On the back of the hand of a classroom sensor glove, four pairs of 1.6 mm insulated wires must be kept in order between the fingers and the wrist, yet be free to slide lengthwise when the fist closes, with up to 2.6 N in each wire. From the middle of this part's wrist edge, x toward the thumb and y toward the fingers, the pairs pass through it at (-27, 67.5), (-8, 69.5), (13, 73.5) and (32, 75.5) mm, and again 10 mm up at x = -23, -7.7, 7.7 and 23 mm, where a 3.2 × 1.1 mm rubber band at each of the two outer points also ties it to the cuff with up to 10 N. It is used dry, and 150 a year are wanted.

Guiding wires over the hand needs a light sheet, so this is one flat piece of 0.5 mm kraft card. Laser cutting makes the outline and all eight holes in one pass, with no die to pay for.

The outline follows the wire points: 66 mm wide at the wrist, about 81 mm at the knuckles, and 79 mm long on the little-finger side against 86 mm on the index side. At least 6.7 mm of card is left outside every hole. The corners are rounded to 4 mm.

All holes are 6.35 mm, an office punch's size, so a school can make a spare. Two wires side by side take about 3.4 mm, which lets them slide and leaves room for a band. The band pulls toward the wrist edge across 6.8 mm of card: 10 / (2 × 6.8 × 0.5) = 1.5 MPa in shear.

The part in FreeCAD (millimetres):

```python
"""Back plate."""

import FreeCAD as App
import Part
from FreeCAD import Vector

CARD = 0.5  # kraft card
PUNCH_D = 6.35  # office punch
PLATE_CORNERS = ((-33, 0), (33, 0), (43.5, 86.5), (-38, 79))
PLATE_CORNER_R = 4
WRIST_PITCH, WRIST_ROW = 15.3, 10
WRIST_HOLES = tuple(((k - 1.5) * WRIST_PITCH, WRIST_ROW) for k in range(4))
KNUCKLE_HOLES = ((-27, 67.5), (-8, 69.5), (13, 73.5), (32, 75.5))

points = [Vector(x, y, 0) for x, y in PLATE_CORNERS]
outline = Part.makePolygon(points + points[:1])
plate = Part.Face(outline).extrude(Vector(0, 0, CARD))

corners = [e for e in plate.Edges if e.BoundBox.ZLength > CARD / 2]
plate = plate.makeFillet(PLATE_CORNER_R, corners)

holes = [
    Part.makeCylinder(PUNCH_D / 2, CARD, Vector(x, y, 0))
    for x, y in WRIST_HOLES + KNUCKLE_HOLES
]
plate = plate.cut(holes)

result = plate
Part.show(result)
```
